This cover closes a servo's gearbox and bolts the servo to its frame. Origin on the output axis; y toward the lead, z from the servo's underside, mm.
- Joins the body at z 25.5, outline 19.8 x 40.2 centred on y -10.2. The body's lip, 17.28 x 37.68 outside, enters the cover up to z 26.1, passes round its screw columns and locates it.
- Frame face at z 26.7; four open-ended 4.4 holes on 49 x 10, same centre.
- Bearing 6 x 10 x 2.5 from z 34.6, y 0, up to 197 N sideways; 6 mm shaft passes out. The horn turns above z 38.7.
- Two 3 mm bushes, z 34.4 to 36.2, at y -11 and -20.
- Gears inside: 17.3 diameter at y 0, up to z 32.2; 16.3 at y -11, up to z 27, then 14.8 up to z 34.3; 14.8 at y -20, up to z 28.8, then 9.8 up to z 32.1 and 4.4 up to z 34.3.
- Stop the output 105 degrees each side of +y: its rib is 2 wide, reaches radius 7.6, z 32.2 to 34.3, with 0.98 N m.
- Four 2 mm thread-forming screws on 15.2 x 35.6, tips at z 31.5.
- Label 15.3 x 10.2 on top.
- Greasy inside; 100,000 yearly.

Bearing and frame holes share this piece, so the bearing's load reaches the frame without crossing a joint. PA6-GF30, injection moulded, is stiff enough, and one tool forms every seat.

The tabs are 2.4 mm thick, each with a 1.2 mm wide rib that rises toward the body, where bending is greatest. The roof follows the gears in steps: a shoulder at z 34.5, a drum at 36.5 and two round bosses up to 38.5 over the bearing. That keeps most of the wall near 1.1 mm.

Eight ribs in the bearing's seat crush as it goes in, so it sits without play. The bushes press into plain bores.

Two buttresses, tied to roof and wall, catch the output's rib. At a radius of about 6.55 mm, 0.98 N m is 150 N on 2.1 x 1.8 mm, or 40 MPa. Each has a round core to avoid a thick lump. The screws form 6 mm of thread in 1.7 mm pilot holes. A shallow recess protects the label's edges.

The part in CadQuery (millimetres):

```python
"""Top cover."""

import math

import cadquery as cq

CASE_W, CASE_L, CASE_R = 19.8, 40.2, 1.0  # at the upper seam
CASE_Y = -10.2  # middle of the case, from the output axis
WALL, COVER_WALL = 1.2, 1.1
DRAFT, COVER_DRAFT = 0.5, 1.5
UPPER_SEAM = 25.5
EDGE_R, SMALL_R, BLEND_R, SEAM_BREAK = 0.4, 0.25, 0.2, 0.15
LEAD_IN = 0.3  # at the mouths of bores and seats
INSIDE_R, ROOM_R = 0.3, 0.5
JOINT_PLAY = 0.08  # a side, at the lips
CRUSH = 0.05  # a side: the play of a ribbed seat, and how far its ribs are crushed
CRUSH_RIBS = 8
CRUSH_RIB_R = 0.3
SHOULDER_Z, DRUM_Z, PAD_Z = 34.5, 36.5, 37.2
DRUM_D, DRUM_FOOT_Z = 19.7, 27.5
PLATEAU_W, PLATEAU_END, PLATEAU_R, WAIST_R, ARC_D = 18.4, -24.6, 0.9, 3.0, 13.3
PAD_W, PAD_L, PAD_Y, PAD_R, BUMP_D = 18.0, 13.0, -17.9, 0.7, 4.1
RECESS_W, RECESS_L, RECESS_DEPTH = 16.2, 10.8, 0.2
BOSSES = ((13.4, 37.7), (11.0, 38.5))  # diameter, height
SHAFT_HOLE_D = 6.3
GEAR_ROOM_D = 17.9
TAB_Z, TAB_T, TAB_W, TAB_L, TAB_R = 26.7, 2.4, 18.4, 54.4, 2.0
HOLE_D, HOLE_GAP, HOLES_ACROSS, HOLES_ALONG = 4.4, 2.6, 10.0, 49.0
RIB_W, RIB_H, RIB_TOE, RIB_R = 1.2, 1.6, 0.2, 0.15
TAB_EDGE_R, GAP_R = 0.2, 0.3
SCREW_L = 30.0
SCREWS_ACROSS, SCREWS_ALONG, SCREW_SEAT_Z = 15.2, 35.6, 1.5
SCREW_PILOT_D = 1.7
COLUMN_R = 2.15
STAGES = ((0.3, 10, 53), (0.3, 12, 48), (0.3, 12, 48), (0.4, 13, 42))
CENTRES = [m * (pinion + wheel) / 2 for m, pinion, wheel in STAGES]
CENTRE_Y = -CENTRES[3]
OUTER_Y = CENTRE_Y - CENTRES[2]
END_PLAY = 0.1  # the gears of each pin float by three times this
PINION_1_L = 3.2
PINION_3_L = 5.0
KNURL_PRESS = 0.04
GEAR_1_Z = 26.0
GEAR_3_Z = GEAR_1_Z + PINION_1_L + END_PLAY
BUSH_D = 3.0
BUSH_L = 1.8
BUSH_BOSS_D = 4.8
COVER_BUSH_Z = GEAR_3_Z + PINION_3_L + END_PLAY
OUTPUT_Z = 27.6
COLLAR_H = 6.9
UPPER_BEARING = (6.0, 10.0, 2.5)
OUTPUT_END_PLAY, BEARING_RELIEF = 0.1, 0.3
UPPER_BEARING_Z = OUTPUT_Z + COLLAR_H + OUTPUT_END_PLAY
TRAVEL, OVERTRAVEL = 90, 15  # degrees each way; the braked motor stops from full speed within 12
STOP_W = 2.0
STOP_LUG_Z, STOP_LUG_R, STOP_HEEL, STOP_TAIL, STOP_CORE = 32.5, 5.5, 1.6, (8.9, -8.0), (7.2, -4.2)  # the cover's buttresses


def level(z, y=0.0):
    return cq.Workplane("XY", origin=(0, y, z))


SCREW_PLACES = [(sx * SCREWS_ACROSS / 2, CASE_Y + sy * SCREWS_ALONG / 2) for sx in (-1, 1) for sy in (-1, 1)]
BUSH_PLACES = [(0, CENTRE_Y), (0, OUTER_Y)]


def rounded(width, length, r):
    return cq.Sketch().rect(width, length).vertices().fillet(r).reset()


def room_plan(lean=0.0):
    """The outline inside the walls, less the four screw columns."""
    inset = COVER_WALL + JOINT_PLAY + lean
    between_x = SCREWS_ACROSS - 2 * COLUMN_R - 2 * lean
    between_y = SCREWS_ALONG - 2 * COLUMN_R - 2 * lean
    inner_corners = cq.selectors.BoxSelector(
        (-between_x / 2 - 0.1, -between_y / 2 - 0.1, -1), (between_x / 2 + 0.1, between_y / 2 + 0.1, 1)
    )
    return (
        cq.Sketch()
        .rect(CASE_W - 2 * inset, between_y)
        .rect(between_x, CASE_L - 2 * inset)
        .clean()
        .vertices(inner_corners)
        .fillet(COLUMN_R + lean)
        .reset()
        .vertices(">X or <X or >Y or <Y")
        .fillet(ROOM_R - lean)
        .reset()
    )


def plateau_plan(lean=0.0, inset=0.0):
    """The drum over the output gear, the plateau over gear 3 and the arc over gear 2."""
    shrink = inset + lean
    end = PLATEAU_END + shrink
    waist = cq.selectors.BoxSelector((-DRUM_D, CENTRE_Y, -1), (DRUM_D, -1, 1))
    arc_ends = cq.selectors.BoxSelector((-ARC_D / 2, PLATEAU_END - 1, -1), (ARC_D / 2, OUTER_Y, 1))
    return (
        cq.Sketch()
        .circle(DRUM_D / 2 - shrink)
        .push([(0, end / 2)])
        .rect(PLATEAU_W - 2 * shrink, -end)
        .reset()
        .clean()
        .vertices(waist)
        .fillet(WAIST_R + lean)
        .reset()
        .vertices("<Y")
        .fillet(max(PLATEAU_R - inset, EDGE_R) - lean)
        .reset()
        .push([(0, OUTER_Y)])
        .circle(ARC_D / 2 - shrink)
        .reset()
        .clean()
        .vertices(arc_ends)
        .fillet(EDGE_R + lean)
        .reset()
    )


def tab_plan(lean=0.0):
    """Both tabs in one outline, with their four open screw holes."""
    reach = HOLE_GAP / 2 + 0.1
    right, left = [
        cq.selectors.BoxSelector((x - reach, -TAB_L, -1), (x + reach, TAB_L, 1))
        for x in (HOLES_ACROSS / 2, -HOLES_ACROSS / 2)
    ]
    return (
        rounded(TAB_W - 2 * lean, TAB_L - 2 * lean, TAB_R - lean)
        .rarray(HOLES_ACROSS, HOLES_ALONG, 2, 2)
        .circle(HOLE_D / 2 + lean, mode="s")
        .reset()
        .rarray(HOLES_ACROSS, TAB_L, 2, 2)
        .rect(HOLE_GAP + 2 * lean, HOLE_D, mode="s")
        .reset()
        .vertices(right + left)
        .fillet(GAP_R - lean)
        .reset()
    )


def drafted(outline, base, height, end_r):
    """A prism from the outline whose sides lean in by the mould's draft, with its far edge rounded."""
    lean = height * math.tan(math.radians(DRAFT))
    return (
        base.placeSketch(outline(), outline(lean).moved(cq.Location((0, 0, height))))
        .loft(ruled=True)
        .faces(">Z")
        .edges()
        .fillet(end_r)
    )


def ribbed(z, d, depth):
    """A seat whose crush ribs take up the moulding's tolerance"""
    ribs = level(z).polarArray(d / 2 + CRUSH_RIB_R - CRUSH, 0, 360, CRUSH_RIBS).circle(CRUSH_RIB_R).extrude(depth)
    return level(z).circle(d / 2 + CRUSH).extrude(depth).cut(ribs)


def lead_in(d, x, y, z, size=LEAD_IN):
    """A 45 degree chamfer for the mouth of a hole that opens down."""
    return cq.Solid.makeCone(d / 2 + size, d / 2 - size, 2 * size, cq.Vector(x, y, z))


bore, seat_d, seat_w = UPPER_BEARING
ceiling, tab_top = DRUM_Z - COVER_WALL, TAB_Z + TAB_T
drum = drafted(plateau_plan, level(DRUM_FOOT_Z), DRUM_Z - DRUM_FOOT_Z, SMALL_R)

pad_plan = rounded(PAD_W, PAD_L, PAD_R).push([(0, PAD_L / 2)]).circle(BUMP_D / 2).reset().clean()
pad = (
    level(ceiling, PAD_Y)
    .placeSketch(pad_plan)
    .extrude(PAD_Z - ceiling)
    .faces(">Z")
    .edges()
    .fillet(SMALL_R)
    .cut(level(PAD_Z, PAD_Y).placeSketch(rounded(RECESS_W, RECESS_L, EDGE_R)).extrude(-RECESS_DEPTH))
)

toe, heel = TAB_L / 2 - SMALL_R, CASE_L / 2 - SMALL_R
rib = (
    cq.Workplane("YZ", origin=(0, CASE_Y, 0))
    .polyline(
        [
            (-toe, TAB_Z + 1),
            (toe, TAB_Z + 1),
            (toe, tab_top + RIB_TOE),
            (heel, tab_top + RIB_H),
            (-heel, tab_top + RIB_H),
            (-toe, tab_top + RIB_TOE),
        ]
    )
    .close()
    .extrude(RIB_W / 2, both=True)
    .edges()
    .filter(lambda e: e.BoundingBox().zmin > tab_top + 0.1 and e.Length() > 2 * RIB_W)
    .fillet(RIB_R)
)
tabs = drafted(tab_plan, level(TAB_Z, CASE_Y), TAB_T, TAB_EDGE_R).union(rib)

plan = rounded(CASE_W, CASE_L, CASE_R)  # the case's outline at the upper seam
shell = (
    level(TAB_Z, CASE_Y)
    .placeSketch(plan)
    .extrude(SHOULDER_Z - TAB_Z, taper=COVER_DRAFT)
    .faces(">Z")
    .edges()
    .fillet(EDGE_R)
)
cover = (
    level(UPPER_SEAM, CASE_Y)
    .placeSketch(plan)
    .extrude(TAB_Z - UPPER_SEAM)
    .faces("<Z")
    .edges()
    .chamfer(SEAM_BREAK)
    .union(shell)
    .union(drum)
    .union(pad)
    .union(tabs)
)
for (d, top), root in zip(BOSSES, (DRUM_Z, BOSSES[0][1])):
    boss = level(root).circle(d / 2).extrude(top - root).faces(">Z").edges().fillet(SMALL_R)
    cover = (
        cover.union(boss)
        .edges("%CIRCLE")
        .filter(lambda e: abs(e.Center().z - root) < 1e-3 and abs(2 * e.radius() - d) < 1e-3)
        .fillet(BLEND_R)
    )

# The gear room
gear_room_h = ceiling - UPPER_SEAM
gear_room = (
    cq.Workplane(
        obj=cq.Solid.makeCone(
            GEAR_ROOM_D / 2,
            GEAR_ROOM_D / 2 - gear_room_h * math.tan(math.radians(DRAFT)),
            gear_room_h,
            cq.Vector(0, 0, UPPER_SEAM),
        )
    )
    .faces(">Z")
    .edges()
    .fillet(INSIDE_R)
)
cover = (
    cover.cut(drafted(room_plan, level(UPPER_SEAM, CASE_Y), SHOULDER_Z - COVER_WALL - UPPER_SEAM, INSIDE_R))
    .cut(
        drafted(
            lambda lean=0.0: plateau_plan(lean, WALL), level(SHOULDER_Z - 2), ceiling - SHOULDER_Z + 2, INSIDE_R
        )
    )
    .cut(gear_room)
)

# Bosses for the bearing and the two bushes
boss_h = ceiling - UPPER_BEARING_Z
cover = cover.union(level(UPPER_BEARING_Z).circle(seat_d / 2 + COVER_WALL).extrude(boss_h)).union(
    level(UPPER_BEARING_Z).pushPoints(BUSH_PLACES).circle(BUSH_BOSS_D / 2).extrude(boss_h)
)

# Two cored buttresses, tied to roof and wall, stop the output gear's rib
stop = math.radians(90 - TRAVEL - OVERTRAVEL)
corners = [
    (r * math.cos(stop) - t * math.sin(stop), r * math.sin(stop) + t * math.cos(stop))
    for r, t in (
        ((DRUM_D - COVER_WALL) / 2, -STOP_W / 2),
        (STOP_LUG_R, -STOP_W / 2),
        (STOP_LUG_R, -STOP_HEEL - STOP_W / 2),
    )
]
buttress = (
    level(STOP_LUG_Z)
    .polyline([STOP_TAIL, *corners])
    .close()
    .moveTo(*STOP_CORE)
    .circle(COVER_WALL / 2)
    .extrude(ceiling - STOP_LUG_Z)
)
cover = cover.union(buttress).union(buttress.mirror("YZ"))

# Seats, each with a lead-in, and the pilot holes of the case screws
cover = (
    cover.cut(ribbed(UPPER_BEARING_Z, seat_d, seat_w))
    .cut(level(UPPER_BEARING_Z).circle((seat_d + bore) / 4).extrude(seat_w + BEARING_RELIEF))
    .cut(level(UPPER_BEARING_Z).circle(SHAFT_HOLE_D / 2).extrude(BOSSES[1][1] + 1 - UPPER_BEARING_Z))
    .cut(lead_in(seat_d, 0, 0, UPPER_BEARING_Z))
    .cut(
        level(UPPER_BEARING_Z)
        .pushPoints(BUSH_PLACES)
        .circle((BUSH_D - KNURL_PRESS) / 2)
        .extrude(COVER_BUSH_Z + BUSH_L - UPPER_BEARING_Z)
    )
    .cut(
        level(UPPER_SEAM)
        .pushPoints(SCREW_PLACES)
        .circle(SCREW_PILOT_D / 2)
        .extrude(SCREW_SEAT_Z + SCREW_L + 1 - UPPER_SEAM)
    )
)
for x, y in BUSH_PLACES:
    cover = cover.cut(lead_in(BUSH_D, x, y, UPPER_BEARING_Z, 0.2))
for x, y in SCREW_PLACES:
    cover = cover.cut(lead_in(SCREW_PILOT_D, x, y, UPPER_SEAM))

result = cover
```
